Under the footplate of a walking brace hangs a safety pawl that can prop up the sole if it lands before it has locked. This part carries the pawl's pivot. Measured from the footplate's underside, the pivot lies 7.5 mm down; it is a shoulder screw with 6 mm of M6 thread and a 6.5 mm long shoulder, on which the pawl swings through 71 degrees close beside this part. Two M3 × 8 countersunk screws come down through the 3.04 mm plate, 8 mm ahead of the pivot and 8 mm behind it. In the worst case the whole wearer, 1,000 N, pushes the pawl upward, 3.25 mm out from this part's face. With the sole folded, the tray's floor is 40 mm below the footplate. Forty a year are wanted.

The load pushes the lug against the footplate, but it acts beside it, so the lug wants to tip. On a 6.35 mm thick plate the load passes 3.25 mm outside the edge, and the screws pull 3.175 mm inside it: 1,000 × 3.25 / 3.175 = 1,020 N, or 510 N a screw. That is about 100 MPa in M3.

So a flat piece of 6.35 mm 7075-T6 will do, laser-cut, with its holes finished in a jig. The thickness also takes the 6 mm of M6 thread.

It is 25 mm long, which leaves 4.5 mm beyond each M3 screw, and 14.5 mm high, with 7 mm from the pivot's centre to the lower edge. The M3 holes are blind, threaded for 6.5 mm and drilled to 8.5, and pass on either side of the pivot's hole. The lower corners have a 5 mm radius.

The part in FreeCAD (millimetres):

```python
"""B pawl lug, drawn upside down: z = 0 is the footplate's underside, and z counts downward from it."""

import math

import FreeCAD as App
import Part
from FreeCAD import Vector

PLATE_64 = 6.35
PIVOT_THREAD = 6
SOLE_ROOM = 40
LUG_END = 7
LUG_RIM = 4.5
CLICK_AT = (-110, SOLE_ROOM - 7.5)
CLICK_SCREW = 8


def rod(at, way, d, long):
    return Part.makeCylinder(d / 2, long, at, way)


def funnel(at, way, d, half_angle):
    """A drill's point, d across at its mouth."""
    return Part.makeCone(d / 2, 0, d / 2 / math.tan(math.radians(half_angle)), at, way)


def tap_blind(shape, spots, way, d, core, deep, drilled):
    for at in spots:
        shape = shape.cut(rod(at, way, d, deep))
        shape = shape.cut(rod(at, way, core, drilled))
        shape = shape.cut(funnel(at + way * drilled, way, core, 59))
    return shape


X = Vector(1, 0, 0)
Z = Vector(0, 0, 1)


def make_b_lug(half, height, radius, holes, screws):
    """Stands on a plate, and is tapped for shoulder screws at the holes (y, z)."""
    lug = Part.makeBox(PLATE_64, 2 * half, height, Vector(-PLATE_64 / 2, -half, 0))
    corners = [e for e in lug.Edges
               if abs(e.CenterOfMass.z - height) < 0.01 and abs(abs(e.CenterOfMass.y) - half) < 0.01]
    lug = lug.makeFillet(radius, corners)
    for y, z in holes:
        lug = lug.cut(rod(Vector(-PLATE_64, y, z), X, PIVOT_THREAD, 2 * PLATE_64))
    return tap_blind(lug, [Vector(0, y, 0) for y in screws], Z, 3, 2.5, 6.5, 8.5)


half, pivot_z = CLICK_SCREW + LUG_RIM, SOLE_ROOM - CLICK_AT[1]

result = make_b_lug(half, pivot_z + LUG_END, 5, [(0, pivot_z)], (-CLICK_SCREW, CLICK_SCREW))
Part.show(result)
```
